Curved sheet guards, each under 2 kg, surround a gear on the front of a machine column. I need the bracket that holds them there. Seven go on each machine, so 700 a year, all the same.

The guard stands square on the column's flat front plate, with its outer face at 432 mm radius. The bracket is permanently joined to that face and comes off with the guard. The plate has an M5 thread at 444 mm radius for each bracket and ends at 455 mm; don't stick out past it. The M5 button head is 9.5 mm across. The guard is 72 mm deep.

The guards are rolled and welded, so allow the screw at least 0.8 mm of error in any direction. There is no load beyond the guard's weight and the machine's vibration. Hands come near it during cleaning.

One face lies on the guard and the other on the plate, so the bracket is a plain angle: laser cut from 2 mm DC01 and bent once with a 2 mm inner radius. DC01 welds well to thin sheet guards.

The leg is 20 mm high and 25 wide, and is welded to the guard. Over that width the curve departs from flat by only 25² / (8 × 432) = 0.2 mm, so the leg needs no rolling.

A 23 mm foot would end exactly at the plate's edge, 432 + 23 = 455, but only on a true guard. One that sits 0.8 mm too far out would carry it 0.8 mm past the edge, which is not allowed. The foot is therefore 22 mm long: it ends at 454, and at 454.8 with that error. Its hole lies 12 mm from the guard's face, over the thread at 444. The bend ends 4 mm out and the screw's head begins at 7.25, so the head sits flat. A 7 mm hole lets the M5 screw shift 1 mm in any direction. The two outer corners are rounded to R6 for hands.

The part in CadQuery (millimetres):

```python
"""Band tab."""

import cadquery as cq

guard_t, guard_bend_r = 2, 2
guard_hole = 7
band_tab_w, band_tab_foot, band_tab_leg, band_tab_hole, band_tab_r = 25, 22, 20, 12, 6


def tab_blank(width, foot, leg, corner_r):
    """An angle with its leg against x = 0 and its foot on z = 0."""
    knee = guard_bend_r + guard_t
    return (
        cq.Workplane("XZ")
        .moveTo(0, leg)
        .lineTo(0, knee)
        .tangentArcPoint((knee, 0), relative=False)
        .lineTo(foot, 0)
        .lineTo(foot, guard_t)
        .lineTo(knee, guard_t)
        .tangentArcPoint((guard_t, knee), relative=False)
        .lineTo(guard_t, leg)
        .close()
        .extrude(width / 2, both=True)
        .edges("|Z and >X")
        .fillet(corner_r)
    )


tab = (
    tab_blank(band_tab_w, band_tab_foot, band_tab_leg, band_tab_r)
    .faces("<Z")
    .workplane(origin=(band_tab_hole, 0, 0))
    .hole(guard_hole)
)

result = tab
```
